Each door of a pass box has two flush windows, one in either skin, and behind each of them a support must carry the glass; at four per box that's 1,200 a year. The pane is 311 x 316 x 5 mm with corners of 48 radius, weighs 1.2 kg and lies on a tape 1 thick and 22 wide along its edge, with its face level with a skin 1.2 thick; the silicone round it reaches 5 beyond its edge and needs a floor, and a bright collar, 267 x 272 inside, butts against the support from behind. Beside the window, a plate on the skin begins 187.5 from the window's centre, and the joint is wiped daily with 70% alcohol or dilute peroxide.

Glass and tape are 6 mm thick together, so the support has to lie 6 behind the skin's face and yet be fixed to the skin. It is a flat ring of 1.2 mm stainless 304 with four joggled tabs, cut by laser and bent.

The ring's opening is 267 x 272, in line with the collar and the tape's inner edge. Outside it measures 323 x 328, 6 beyond the pane, so the silicone has a floor with 1 mm to spare.

The tabs rise by 4.8, which is 6 less the skin's 1.2, and their 14 mm feet lie flat against the skin's back, where they are spot-welded. Each is 160 long and stays within a straight side, since the ring's rounded corners couldn't be folded. The slope is 30°.

At the sides the tabs end 185.8 from the centre, 1.7 short of the plate beside the window.

CAD program (OpenSCAD, mm):

```openscad
// Glazing ledge.

$fn = 192;

SKIN = 1.2;
PANE_W = 311;
PANE_H = 316;
PANE_R = 48;
BORDER = 22;
PANE_T = 5;
TAPE_T = 1;
LEDGE_RIM = 6;
LEDGE_TAB = 160;
LEDGE_FOOT = 14;
LEDGE_SLOPE = 30;
eps = 0.1;

x = PANE_W / 2 + LEDGE_RIM;
y = PANE_H / 2 + LEDGE_RIM;
joggle = PANE_T + TAPE_T - SKIN;

// Points of an arc about c, from angle a to angle b
function arc(c, r, a, b, steps = 8) =
    [for (i = [0:steps]) c + r * [cos(a + (b - a) * i / steps), sin(a + (b - a) * i / steps)]];

module rounded_rectangle(width, height, radius) {
    offset(r = radius)
        square([width - 2 * radius, height - 2 * radius], center = true);
}

// A rectangular ring.
module border(width, height, band, radius) {
    difference() {
        rounded_rectangle(width, height, radius);
        rounded_rectangle(width - 2 * band, height - 2 * band, radius - band);
    }
}

// The section of a joggled tab, with inside bend radii of SKIN
module tab(edge) {
    root = edge + 2;
    knee = root + joggle / tan(LEDGE_SLOPE);
    root_bend = [root - SKIN * tan(LEDGE_SLOPE / 2), SKIN];
    knee_bend = [knee + 2 * SKIN * tan(LEDGE_SLOPE / 2), joggle - 2 * SKIN];
    polygon(concat(
        [[edge - eps, -SKIN], [edge - eps, 0]],
        arc(root_bend, SKIN, 270, 270 + LEDGE_SLOPE),
        arc(knee_bend, 2 * SKIN, 90 + LEDGE_SLOPE, 90),
        [[knee + LEDGE_FOOT, joggle], [knee + LEDGE_FOOT, joggle - SKIN]],
        arc(knee_bend, SKIN, 90, 90 + LEDGE_SLOPE),
        arc(root_bend, 2 * SKIN, 270 + LEDGE_SLOPE, 270)
    ));
}

// Carries a pane flush with its skin, on four joggled tabs
union() {
    translate([0, 0, -SKIN])
        linear_extrude(SKIN)
            border(2 * x, 2 * y, BORDER + LEDGE_RIM, PANE_R + LEDGE_RIM);
    for (side = [[0, x], [90, y], [180, x], [270, y]])
        rotate([0, 0, side[0]])
            rotate([90, 0, 0])
                linear_extrude(LEDGE_TAB, center = true)
                    tab(side[1]);
}
```
